The sheet-metal body of a shrink wrapping machine needs a bottom. An oven stands on the left of it, switchgear on the right.

Datum: the body's outer front left corner; x right, y back, in mm.
- Body 1,100 x 625 outside, walls 1.5 thick; 60 wide beams support both ends
- Fan motor with a 160 flange, raised from below at (330, 268)
- 16 mm locating pins, welded into this plate before it is coated, at x 30 and 1,070, y 72.5 and 552.5
- Oven's M8 bolts at x 150 and 520, y 98 and 438, through ribs that carry its weight
- Switchgear, 15 kg, on M5 screws at x 672, 847 and 1,022, y 52 and 488
- M5 earth stud at (850, 560)
- M4 cable studs at x 75, 275 and 385, y 25; and x 120, 260, 400 and 540, y 575.5
- Hand access from below, near x 175 and 485, to leads between front wall and oven (y 1.5 to 63)
- 300 a year

Stand, oven and switchgear are all fixed through this plate, so I cut the outline and all holes in one laser operation. It is flat 1.5 mm DC01, 1,097 x 622 mm, and fits between the walls. Welded to them, it needs no flanges of its own; ribs take the oven's weight.

The motor's opening is 166 mm, 3 mm clear all round its flange. The pins' holes are 16.2 mm, only 0.1 mm a side, because the pins set the body's place on the stand. Bolts and screws get ordinary clearance, 9 mm for M8 and 5.5 mm for M5.

Two openings of 180 x 58 mm let a hand up in front of the oven. Beside each are two 5.4 mm holes for pressed-in M4 nuts, which hold a cover. A thread cut in the sheet itself would have only 1.5 / 0.7, or two turns.

The plate is powder coated with the body, with the earth point and all threads masked.

CAD program (OpenSCAD, mm):

```openscad
// Body floor.

$fn = 96;

SIDES = [-1, 1];
LENGTH = 1100;
DEPTH = 625;
CLEAR_M5 = 5.5;
CLEAR_M8 = 9;
CLINCH_HOLE_M4 = 5.4;
COLUMN_W = 60;
BODY_PIN_D = 16;
BODY_PIN_SPAN = 480;
COLUMN_X = [COLUMN_W / 2, LENGTH - COLUMN_W / 2];
BODY_PINS = [for (x = COLUMN_X, s = SIDES) [x, DEPTH / 2 + s * BODY_PIN_SPAN / 2]];
BODY_T = 1.5;
FLOOR_T = BODY_T;
FLOOR_HATCH = [180, 58];
FLOOR_HATCH_R = 10;
FLOOR_HATCHES = [[175, 41], [485, 41]];
HATCH_SCREW_SPAN = 196;
HATCH_SCREWS = [for (at = FLOOR_HATCHES, s = SIDES) at + [s * HATCH_SCREW_SPAN / 2, 0]];
REAR_PASS = [590, 560];  // y, and height above the ground, where cables pass from the oven's side to the switchgear's
EARTH_AT = [850, 560];  // earth stud in the floor
EARTH_D = 5;
MID_Y = 268;  // middle of the fan and of the oven's bolts
TUB_POST_X = [150, 520];
TUB_POST_SPAN = 340;
TUB_POSTS = [for (x = TUB_POST_X, s = SIDES) [x, MID_Y + s * TUB_POST_SPAN / 2]];
FAN_X = 330;
FAN_MOTOR_HOLE = 166;
GEAR_AT = [860, 190];
GEAR_X = [-200, 200];
GEAR_Y = [-150, 310];
GEAR_FOOT_INSET = 12;
GEAR_FOOT_PITCH = 175;  // the last feet stand clear of the column's beam
GEAR_FEET = [
    for (i = [0:2], k = [0, 1])
        [GEAR_X[0] + GEAR_FOOT_INSET + i * GEAR_FOOT_PITCH, GEAR_Y[k] - SIDES[k] * GEAR_FOOT_INSET]
];
FRONT_RUN_Y = 10;
CLIP_REACH = 11;
CABLE_D = 7;
FRONT_LOOM_D = 8;
CLIP_STUD_D = 4;
// studs of the cushioned clamps, in the hot chamber
CLIP_STUDS = [
    for (x = [75, 275, 385]) [x, FRONT_RUN_Y + CLIP_REACH + FRONT_LOOM_D / 2],
    for (x = [120, 260, 400, 540]) [x, REAR_PASS[0] - CLIP_REACH - CABLE_D / 2]
];

// A rectangle between limits.
module panel(u0, u1, v0, v1) {
    translate([u0, v0]) square([u1 - u0, v1 - v0]);
}

// A rectangle about the origin, with rounded corners.
module centred(size, radius) {
    offset(r = radius) square(size - 2 * [radius, radius], center = true);
}

module holes(d, centres) {
    for (at = centres) translate(at) circle(d = d);
}

linear_extrude(FLOOR_T) difference() {
    panel(BODY_T, LENGTH - BODY_T, BODY_T, DEPTH - BODY_T);
    holes(FAN_MOTOR_HOLE, [[FAN_X, MID_Y]], $fn = 240);
    holes(BODY_PIN_D + 0.2, BODY_PINS);
    holes(CLEAR_M8, TUB_POSTS);
    translate(GEAR_AT) holes(CLEAR_M5, GEAR_FEET);
    holes(EARTH_D, [EARTH_AT]);
    holes(CLIP_STUD_D, CLIP_STUDS);
    for (at = FLOOR_HATCHES) translate(at) centred(FLOOR_HATCH, FLOOR_HATCH_R);
    holes(CLINCH_HOLE_M4, HATCH_SCREWS);
}
```
